Quantity 400 a year. The part closes the back of a small robot's torso and holds its connections. x runs from the midline, y rearward, z up from the leg axes' horn faces; your rear face is y 40.

- Side plates: inner faces x ±48; M2 screws at y 34, z 28 and 86.
- A 70 x 46 mm controller stands inside, centred at z 60. The plugs on its rear face must be reached from behind.
- A cover over it is screwed on at x ±41.5, z 35.5 and 90.5.
- The chest cover's 1 mm deck, underside z 97, ends in four 8 mm tongues at x ±17 and ±38 that reach y 42.7. Your part must support it and hold it down.
- At z 21: rocker switch, cut-out 19.2 x 13, x 0; sockets, holes 6.2 at x -17 and 8.2 at x 17; lead bushes, holes 16 at x ±33.

The robot falls on its back with 16 N behind it. The rocker stands 5 mm proud and must not be pressed.

This is a panel full of openings that also ties the side plates together. Laser-cut 1 mm 5052 gives every cut-out in one setting, and folds give the stiffness.

The window is 74 x 56 mm, at least 2 mm larger than the controller on every side, so the board, its plugs and a screwdriver pass straight through. Clinch nuts at its corners take the cover.

The side flanges turn forward to x ±48 and carry two nuts each. Between the nuts they are narrowed to a lip, to save mass.

The top edge is cut down to z 97 between x ±27, and the two inner tongues rest on it. The outer tongues enter slots of 9 x 1.4 mm in the ears left standing on each side. These hold the deck down, and the chest cover still slides off forwards.

Under the switch a 42 mm wide lip folds rearward and stands out 10 mm, 5 mm beyond the rocker, so the floor meets the lip first.

The part in CadQuery (millimetres):

```python
"""Back frame."""

import math
import cadquery as cq

SHEET = 1.0
FOLD = 2 * SHEET  # from a fold's start to the outer face of its flange; the inside radius is one thickness
CLINCH_HOLE = 3.8
TORSO_X = 48  # inner faces of the side plates
TAB = 8.5
WAIST, WAIST_END = 4.5, 12  # between its two nuts, a side flange is only a stiffening lip
BACK_SCREWS = [(34, 28), (34, 86)]
DECK_Z = 98
BACK_Y, BACK_Z, BACK_EAR = 40, (10, 102), 27
TONGUE_X = 38
TONGUE_W = 8
BACK_WINDOW, BACK_WINDOW_Z = (74, 56), 63  # lets the controller, its plugs and a driver for its screws pass straight
GUARD = (42, 10)  # a lip under the switch, which stands out further than the rocker
BUSH_AT = (33, 21)
BUSH_HOLE = 16
COVER_SCREWS = [(x, y) for x in (-41.5, 41.5) for y in (-27.5, 27.5)]
SWITCH_AT = (0, 21)
SWITCH_CUT = (19.2, 13)
JACK_AT = (-17, 21)
JACK_HOLE = 6.2
CHARGE_AT = (17, 21)
CHARGE_HOLE = 8.2


def area(x0, x1, z0, z1, radius):
    """A rounded rectangle of the back's sheet."""
    return (
        cq.Workplane("XZ", origin=(0, BACK_Y, 0))
        .center((x0 + x1) / 2, (z0 + z1) / 2)
        .rect(x1 - x0, z1 - z0)
        .extrude(SHEET)
        .edges("|Y")
        .fillet(radius)
    )


def fold(plane, width, length):
    """A fold and its flange. The plane's origin is the middle of the fold's axis, its x leads out of the panel and its y
    leads away from the flange."""
    k = math.sqrt(0.5)
    return (
        cq.Workplane(plane)
        .moveTo(0, FOLD)
        .threePointArc((FOLD * k, FOLD * k), (FOLD, 0))
        .lineTo(FOLD, -length)
        .lineTo(FOLD - SHEET, -length)
        .lineTo(FOLD - SHEET, 0)
        .threePointArc(((FOLD - SHEET) * k, (FOLD - SHEET) * k), (0, FOLD - SHEET))
        .close()
        .extrude(width / 2, both=True)
    )


edge, flange = TORSO_X - FOLD, (BACK_SCREWS[0][1] - 6, BACK_SCREWS[1][1] + 6)
middle, width = (flange[0] + flange[1]) / 2, flange[1] - flange[0]

window = area(
    -BACK_WINDOW[0] / 2,
    BACK_WINDOW[0] / 2,
    BACK_WINDOW_Z - BACK_WINDOW[1] / 2,
    BACK_WINDOW_Z + BACK_WINDOW[1] / 2,
    5,
)
back = (
    area(-edge, edge, *BACK_Z, 2)
    .cut(area(-BACK_EAR, BACK_EAR, DECK_Z - SHEET, BACK_Z[1] + 5, 2))
    .cut(window)
)

openings = (
    cq.Workplane("XZ", origin=(0, BACK_Y, 0))
    .pushPoints([(x, BACK_WINDOW_Z + z) for x, z in COVER_SCREWS])
    .circle(CLINCH_HOLE / 2)
    .pushPoints([SWITCH_AT])
    .rect(*SWITCH_CUT)
    .pushPoints([JACK_AT])
    .circle(JACK_HOLE / 2)
    .pushPoints([CHARGE_AT])
    .circle(CHARGE_HOLE / 2)
    .pushPoints([(s * BUSH_AT[0], BUSH_AT[1]) for s in (-1, 1)])
    .circle(BUSH_HOLE / 2)
    # the deck's tongue rests on the slot's lower edge
    .pushPoints([(s * TONGUE_X, DECK_Z - SHEET + (SHEET + 0.4) / 2) for s in (-1, 1)])
    .rect(TONGUE_W + 1, SHEET + 0.4)
    .extrude(SHEET)
)
back = back.cut(openings)

fold_y = BACK_Y - FOLD
waist = (
    cq.Workplane("YZ", origin=(edge, 0, 0))
    .center(fold_y - (WAIST + 2 * TAB) / 2, middle)
    .rect(2 * TAB - WAIST, width - 2 * WAIST_END)
    .extrude(FOLD)
    .edges("|X")
    .fillet(3)
)
side = (
    fold(cq.Plane((edge, fold_y, middle), (1, 0, 0), (0, 0, 1)), width, TAB)
    .edges("|X and <Y")
    .fillet(2)
    .cut(waist)
)

guard = (
    fold(cq.Plane((0, BACK_Y + SHEET, BACK_Z[0]), (0, 0, -1), (-1, 0, 0)), GUARD[0], GUARD[1] - SHEET)
    .edges("|Z and >Y")
    .fillet(4)
)

screws = cq.Workplane("YZ").pushPoints(BACK_SCREWS).circle(CLINCH_HOLE / 2).extrude(TORSO_X + 1, both=True)

result = back.union(side).union(side.mirror("YZ")).union(guard).cut(screws)
```
